Between a robot joint's metal housing and its plastic cap runs a seam that must keep out dust and splashes at 0 to 50 °C, and this part seals it. The housing is a 116 mm cylinder with a 3.5 mm wall, cut off at 13° to square; the cap's rim lies parallel to the cut, 2 mm away, and its three M3 screws pull it onto fixed posts, so they don't set the pressure on the seal. The cap comes off for service and must go back on without the seal being lost or misplaced; 9,000 are needed a year.

Because posts fix the gap at 2 mm, the seal has to be soft enough to fill it without lifting a plastic cap held at only three places. I use closed-cell foam 3 mm thick, squeezed by a third. A solid rubber ring would push back much harder and bow the cap between its screws.

A cylinder cut at 13° shows an ellipse, so the outline is 116 mm one way and 116 / cos 13° = 119.1 mm the other. A round ring would have to be stretched into place. The band is 3.2 mm wide, just inside the housing's 3.5 mm wall, so nothing hangs into the joint.

The flat shape is cut from sheet with a steel-rule die. Adhesive on the housing's side keeps it in place when the cap is lifted.

The model, in OpenSCAD:

```openscad
// Large cap gasket.

$fn = 360;

SEAM_SLOPE = 13;
GASKET = 3;
GASKET_WIDTH = 3.2;

r = 58;

stretch = 1 / cos(SEAM_SLOPE);

module gasket() {
    linear_extrude(GASKET)
        scale([stretch, 1])
            difference() {
                circle(r);
                circle(r - GASKET_WIDTH);
            }
}

gasket();
```
